- Pivot pin for toggle crimping pliers. The same pin serves the jaw pivot and the handle-to-link pivot, so 100,000 a year.
- It crosses two outer plates, each 2.5 mm thick, with outer faces 10.2 mm apart and 7.93 mm holes.
- Between them turns a 5 mm thick pack with an 8.0 mm hole.
- One end is kept by a DIN 6799 ring for a 6 mm groove: 0.7 mm thick, 12 mm outside. Allow 0.25 mm end play.
- Inserted from one side by hand.
- Worst load, at the jaw pivot: 24 kN across the pin, when a hard object is crushed.
- Swings up to about 110 degrees per stroke; greased, in workshop dust.

The outer plates hold the pin on both sides of the pack, so it works in double shear. A 7.88 mm shank has 48.8 mm², and 24 kN gives 24,000/(2 × 48.8), about 250 MPa. Hardened 42CrMo4 carries that and resists wear.

At this volume the head is cold-formed, then the grooves are turned, the pin hardened and the shank ground. The ground size leaves 0.05 mm in the outer plates and 0.12 mm in the moving pack. The grinding wheel can't reach into a sharp corner between shank and head. What it leaves there would foul the plate's hole, which has only 0.025 mm of room a side, and keep the head from seating. So the pin has a relief groove right under the head, 0.5 mm wide and 7.48 mm in diameter, turned along with the ring groove. That still leaves 2 mm of full shank in this plate.

The head is 11 mm across and 2 mm high, enough to bear on the plate without standing far out. The ring groove is 0.75 mm wide and starts 0.25 mm beyond the opposite plate. It therefore lies outside the loaded length. A 0.4 mm chamfer leads the pin in.

The part in OpenSCAD (millimetres):

```openscad
// Main pin.

$fn = 96;

PLATE = 2.5;
GAP = 5.2;
FACE = GAP / 2 + PLATE;
FIT = 0.12;
END_PLAY = 0.25;
MAIN_D = 8;
BIG_RING = [6, 12, 0.7];
GROOVE_W = 0.75;
PIN_PROUD = 2.4;
PIN_CHAMFER = 0.4;
PIN_HEAD_RIM = 1.5;
PIN_HEAD_H = 2;
RELIEF_D = MAIN_D - FIT - 0.4;  // run-out for the grinding wheel, under the head
RELIEF_W = 0.5;
RING_Z = FACE + END_PLAY;

// Radius and height from the head up, without the grooves. stock: left for grinding.
function pin_profile(d, stock = 0) =
    let (
        r = (d - FIT) / 2 + stock,
        head = d / 2 + PIN_HEAD_RIM,
        foot = -FACE - PIN_HEAD_H,
        top = FACE + PIN_PROUD,
        c = PIN_CHAMFER
    )
    [
        [0, foot], [head - c, foot], [head, foot + c], [head, -FACE],
        [r, -FACE], [r, top - c], [r - c, top], [0, top]
    ];

profile = pin_profile(MAIN_D);
grooves = [[BIG_RING[0], RING_Z, GROOVE_W], [RELIEF_D, -FACE, RELIEF_W]];  // diameter, height, width

module part() {
    rotate_extrude()
        difference() {
            polygon(profile);
            for (g = grooves)
                translate([g[0] / 2, g[1]])
                    square([g[0] / 2, g[2]]);
        }
}

part();
```
